Last gear of a small reduction box that turns a floor brush; it also carries the brush. Heights are in mm from the box's thrust face, up positive, all on the gear's axis.

- Driven by a 12-tooth acetal pinion, module 0.5, profile shift +0.3, 12.5 from the axis, from height 0 to 3.7; the ratio must be 38 to 12
- Above that pinion a larger wheel passes 2.65 from our axis, between 3.7 and 6.2
- Lower bearing: 7.25 bore, from 0 down to -5
- Upper bearing: bore 4.3 narrowing to 4.2, from 6.8 to 11.6, with a 0.3 lead-in that opens its mouth to 4.9
- Brush: its top at -5.3, with a 5.1 square socket 3 deep, and a 1.3 web below for one 2.3 x 8 tapping screw

It runs at 170 rpm with 0.015 N m, or 0.05 when hair stalls it. Dusty, greased once. 200,000 a year.

One moulding combines gear, shaft and brush drive, so nothing has to be pressed together. PA6 is tough and runs well against an acetal pinion.

The gear has 38 teeth of module 0.5, shifted by -0.3 to match the pinion at standard centres. It is 3.3 mm thick, which leaves 0.4 mm under the larger wheel. At stall the teeth carry 0.05/0.0095 = 5.3 N. Above the gear the shaft thins to 4.8 mm, because that wheel passes only 2.65 mm from the axis. Its shoulder at 6.6 is narrower than the mouth of the upper bearing, so dead on centre it would stop on the lead-in, 0.05 mm past the face at 6.8, after 0.25 mm of end play. But the upper journal has 0.11 mm of room to each side and the tooth load pushes it over, so in running the shoulder's edge meets the face; that leaves 0.2 mm.

The lower journal is 6.95 mm at its end and the upper one 4 mm; both taper slightly for the mould. A 5 mm square post turns the brush, so the screw only has to hold it on. The screw's 1.85 mm pilot runs right through, which also cores out the thick middle.

CAD program (CadQuery, mm):

```python
"""Brush gear. The output gear with its journals and the square post of the brush.

Here z = 0 is the floor that the brush sweeps; the box's thrust face, the brief's zero, is at z = 14.9 (GEAR_Z).
"""

import math
import cadquery as cq

SIDES = (-1, 1)  # left, right
DRAFT = 1
RIB_DRAFT = 0.6
PILOT = 1.85
SHIFT = 0.3
HUB_TOP = 9.6
BRUSH_MODULE = 0.5
BRUSH_TEETH = 38
BRUSH_GEAR_W = 3.3
GEAR_Z = 14.9
POST_AF = 5
POST_Z = 6.6


def polar(r, angle):
    return r * math.cos(math.radians(angle)), r * math.sin(math.radians(angle))


def boss(d, z0, z1, draft=DRAFT):
    """A round boss that rises from z0 and is d across at its tip."""
    foot = d / 2 + abs(z1 - z0) * math.tan(math.radians(draft))
    profile = cq.Workplane("XZ").polyline([(0, z0), (foot, z0), (d / 2, z1), (0, z1)]).close()
    return profile.revolve(360, (0, 0), (0, 1))


def gear_outline(module, teeth, shift=0):
    """Involute teeth of 20 degrees with moulding backlash, one of them on +X."""
    pressure, pitch = math.radians(20), module * teeth / 2
    base, root, tip = pitch * math.cos(pressure), pitch + module * (shift - 1.25), pitch + module * (shift + 1)
    thick = module * (math.pi / 2 + 2 * shift * math.tan(pressure) - 0.12)
    involute = lambda a: math.tan(a) - a
    half = lambda r: math.degrees(thick / 2 / pitch + involute(pressure) - involute(math.acos(min(base / r, 1))))
    start = max(base, root) if base > root + 0.1 else root
    flank = (start, (start + tip) / 2, tip)
    step = 360 / teeth
    outline = cq.Workplane("XY").moveTo(*polar(start, -half(start)))
    for k in range(teeth):
        a = k * step
        rise, fall = ([polar(r, a + s * half(r)) for r in flank] for s in SIDES)
        outline = outline.threePointArc(rise[1], rise[2]).lineTo(*fall[2]).threePointArc(fall[1], fall[0])
        if start > root:
            outline = outline.lineTo(*polar(root, a + half(start))).lineTo(*polar(root, a + step - half(start)))
        outline = outline.lineTo(*polar(start, a + step - half(start)))
    return outline.close()


top = GEAR_Z + BRUSH_GEAR_W
gear = gear_outline(BRUSH_MODULE, BRUSH_TEETH, -SHIFT).extrude(BRUSH_GEAR_W).translate((0, 0, GEAR_Z))
recess = cq.Workplane("XY", origin=(0, 0, top)).circle(14.4 / 2).circle(8 / 2).extrude(-1.4)
post = (
    cq.Workplane("XY", origin=(0, 0, POST_Z))
    .rect(POST_AF, POST_AF)
    .extrude(HUB_TOP - POST_Z)
    .edges("|Z")
    .fillet(1.2)
)
gear = (
    gear.cut(recess)
    .union(boss(6.95, GEAR_Z, HUB_TOP, draft=RIB_DRAFT))
    .union(post)
    .union(boss(4.8, top, GEAR_Z + 6.6))
    .union(boss(4, GEAR_Z + 6.6, GEAR_Z + 10.6, draft=RIB_DRAFT))
)
gear = gear.faces("<Z").workplane(origin=(0, 0, POST_Z)).cskHole(PILOT, PILOT + 2 * 0.3, 90)

result = gear
```
